One of a robot's wrist motors needs its pinion. The motor has a 16 mm shaft, 30 long from the mounting face, with an M5 thread in the end and a 5 mm key from 6 to 24 that stands 2 proud.

The driven gear has 61 teeth of module 1.25 at 64.375 mm centres, with its teeth from 52 to 66 mm off the mounting face. From 72 on, a 114 mm wheel turns on the same axis as that gear, so the pinion's teeth must end before it. Motor and pinion go in together through a 70 mm hole.

Torque is 1.9 N m, 5.7 N m at peak, reversing, at up to 4,500 rpm in oil. Mesh backlash is 0.08 mm, half from this part. 300 a year.

Centres of 64.375 mm at module 1.25 make 103 teeth in all, so this pinion has 42. It is 55 mm across and passes the 70 mm hole. Its teeth run from 51 to 67: 1 mm beyond the driven gear at each end and 5 mm short of the large wheel.

The load is small, with 5.7 / 0.026 = 220 N at the teeth. Speed and reversals still wear soft flanks, so it is 16MnCr5, hobbed, case-hardened and ground.

Only the toothed end needs the full diameter. The rest is a 26 mm hub with 5 mm of wall round the shaft. The shaft bore stops at 30, where its floor rests on the shaft's end, and a 6 mm hole goes on for a long M5 screw.

Because the bore is stepped, the key gets a 5 mm slot milled through the hub wall from the motor side. Key pressure stays near 27 MPa.

The model, in CadQuery:

```python
"""Short pinion."""

import math
import cadquery as cq

MOTOR_BACKLASH = 0.04
PRESSURE_ANGLE = math.radians(20)

# A stronger motor with the same shaft and key, which are all that is used here; this pinion's own motor gives 1.9 N m, 5.7 N m at peak
shaft, reach = 16, 30
key_width, key_length = 5, 18  # DIN 6885 A, square

MOTOR_WALL = 136
REAR_TEETH = (188, 202)
z0, z1 = REAR_TEETH[0] - 1 - MOTOR_WALL, REAR_TEETH[1] + 1 - MOTOR_WALL

module, teeth = 1.25, 42
pitch = module * teeth / 2
tip = pitch + module
hub, bore, screw = 26 / 2, shaft / 2, 6 / 2
bottom = 5
edge = 0.5


def involute(r):
    a = math.acos(min(1, pitch * math.cos(PRESSURE_ANGLE) / r))
    return math.tan(a) - a


def gap_flank():
    """(radius, angle from the gap's middle) from the root to just past the tip."""
    base, root, top = pitch * math.cos(PRESSURE_ANGLE), pitch - 1.25 * module, pitch + 1.05 * module
    half = (module * math.pi / 2 + MOTOR_BACKLASH) / (2 * pitch)
    start = max(base, root + 0.2 * module)
    return [(r, half + involute(r) - involute(pitch)) for r in (root, start, 0.55 * start + 0.45 * top, top)]


blank = (
    cq.Workplane("XZ")
    .polyline([
        (bore + edge, bottom), (hub - edge, bottom), (hub, bottom + edge),
        (hub, z0), (tip - edge, z0), (tip, z0 + edge),
        (tip, z1 - edge), (tip - edge, z1),
        (screw + edge, z1), (screw, z1 - edge),
        (screw, reach + edge), (screw + edge, reach),
        (bore, reach), (bore, bottom + edge),
    ])
    .close()
    .revolve(360, (0, 0), (0, 1))
)

flank = gap_flank()
left = [(r * math.cos(a), r * math.sin(a)) for r, a in flank]
right = [(x, -y) for x, y in left]
gap = (
    cq.Workplane("XY", origin=(0, 0, z0))
    .moveTo(*right[0])
    .lineTo(*left[0])
    .lineTo(*left[1])
    .threePointArc(left[2], left[3])
    .lineTo(flank[-1][0] + module / 2, 0)
    .lineTo(*right[3])
    .threePointArc(right[2], right[1])
    .close()
    .extrude(z1 - z0)
)
gaps = cq.Workplane("XY").polarArray(0, 0, 360, teeth).eachpoint(lambda loc: gap.val().moved(loc))

# Cut through the pinion's hub, open toward the motor
half = key_width / 2
slot_end = key_length + 7
key_slot = (
    cq.Workplane("YZ")
    .moveTo(-half, 0)
    .lineTo(half, 0)
    .lineTo(half, slot_end - half)
    .threePointArc((0, slot_end), (-half, slot_end - half))
    .close()
    .extrude(30)
)

result = blank.cut(gaps).cut(key_slot)
```
